Each valve of a drink dispenser has two solenoids and a switch on a flat floor. This part covers them and comes off by hand, without tools, when a valve is serviced.

Datum: the mounting plate's face and the floor's underside.
- The floor is 3 mm thick. Its side edges are free, 60.5 mm apart at 23 mm from the plate and 62.5 mm at 119 mm.
- Two ribs on the floor, 100.2 mm out, can stop forward movement. They are 3 mm high and reach 30.5 mm either side of centre. Just behind them, from 98 mm out, two pads 0.9 mm high reach as far.
- Behind the floor stands a fixed back, 64 mm wide and 53 mm high, whose side edges end 7.8 mm from the plate.
- Solenoids: 22 mm across, 12 mm either side of centre, 96 mm out, 64 mm high. Their leads rise to 77 mm.
- A separate front piece is cemented on. The seam leans back 12° from a point 126 mm out and 3 mm below datum; its outline is 67 mm wide, with an elliptic crown 96 mm up the slope.
- Valves stand 69 mm apart.
- Syrup splashes, daily wiping. 24,000 a year.

At 24,000 a year an injection mould pays, and the aim is to keep it simple: no slides. The hood is a 2 mm ABS tunnel, open at both ends and below. It widens from 64.6 mm at the rear to 67 mm at the seam, so the core draws out forward. Neighbours keep 2 mm between them.

It holds by the floor's edges. Inside each wall an upper rail lies on the floor, and a small barb snaps under it with about 0.7 mm of overlap; the thin walls spread by hand to release it. Rails and barbs run along the mould's pull, so they are no undercuts. The upper rail thins toward the front to let the core go. Its underside is 0.9 mm higher there and lies on the floor's pad, and its end meets the floor's rib, which keeps the hood from sliding forward. The fixed back, 0.2 mm behind the hood's walls, stops it the other way.

The crown rises from 63 mm at the rear to about 91 mm at the seam, above the solenoids and their leads. ABS also bonds well with solvent cement.

The part in FreeCAD (millimetres):

```python
"""Valve hood."""

import math

import FreeCAD as App
import Part
from FreeCAD import Vector

HOOD = [(-8, 32.3, 58, 66), (-45, 32.7, 68, 81), (-80, 33.1, 73.5, 90.5), (-126, 33.5, 77, 96)]  # y, half width, shoulder, crown
HOOD_WALL = 2
HOOD_DROP = 3
FACE_LEAN = 12
FLOOR_T = 3
RAIL_END = -100
RAIL_RISE = 0.9


def tan(degrees):
    return math.tan(math.radians(degrees))


def box(xs, ys):
    return [(xs[0], ys[0]), (xs[1], ys[0]), (xs[1], ys[1]), (xs[0], ys[1])]


def upright(y, lean=0):
    """A section plane across the hood, its top leaning towards +y."""
    return App.Placement(Vector(0, y, -HOOD_DROP), App.Rotation(Vector(1, 0, 0), 90 - lean))


FACE = upright(HOOD[-1][0], FACE_LEAN)  # seam between hood and front


def hood_half(y):
    """Half the width inside the hood."""
    (y0, w0), (y1, w1) = HOOD[0][:2], HOOD[-1][:2]
    return w0 - HOOD_WALL + (w1 - w0) * (y - y0) / (y1 - y0)


def dome(plane, half, shoulder, crown, foot):
    """A section with straight sides and an elliptic top."""
    corners = [(-half, shoulder), (-half, foot), (half, foot), (half, shoulder)]
    points = [plane.multVec(Vector(x, y, 0)) for x, y in corners]
    top = plane.multVec(Vector(0, crown, 0))
    center = plane.multVec(Vector(0, shoulder, 0))
    edges = [Part.LineSegment(a, b).toShape() for a, b in zip(points, points[1:])]
    edges.append(Part.ArcOfEllipse(Part.Ellipse(points[-1], top, center), 0, math.pi).toShape())
    return Part.Wire(edges)


def hood_form(inset, foot):
    planes = [*[upright(y) for y, *_ in HOOD[:-1]], FACE]
    sections = [
        dome(plane, half - inset, shoulder, crown - inset, foot + (y - HOOD[-1][0]) * tan(0.55))
        for plane, (y, half, shoulder, crown) in zip(planes, HOOD)
    ]
    return Part.makeLoft(sections, True, False, False, 8)


def rail(start, end):
    """A rail along the hood's wall, lofted between two sections."""
    sections = []
    for y, outline in ((HOOD[0][0], start), (RAIL_END, end)):
        points = [Vector(hood_half(y) + u, y, z) for u, z in outline]
        sections.append(Part.makePolygon(points + points[:1]))
    return Part.makeLoft(sections, True, True)


# the upper one lies on the valve's floor, and its raised front end on a pad there; the barb snaps under the floor
barb = [(-0.9, -0.1), (0.3, -1.7), (1, -1.7), (1, -0.1)]
upper = [box((-1.2, 1), (FLOOR_T + rise, FLOOR_T + 2.8 - rise)) for rise in (0, RAIL_RISE)]
rails = [rail(*upper), rail(barb, barb)]
rails += [r.mirror(Vector(0, 0, 0), Vector(1, 0, 0)) for r in rails]

hood = hood_form(0, 0).cut(hood_form(HOOD_WALL, -10)).fuse(rails).removeSplitter()

result = hood
Part.show(result)
```
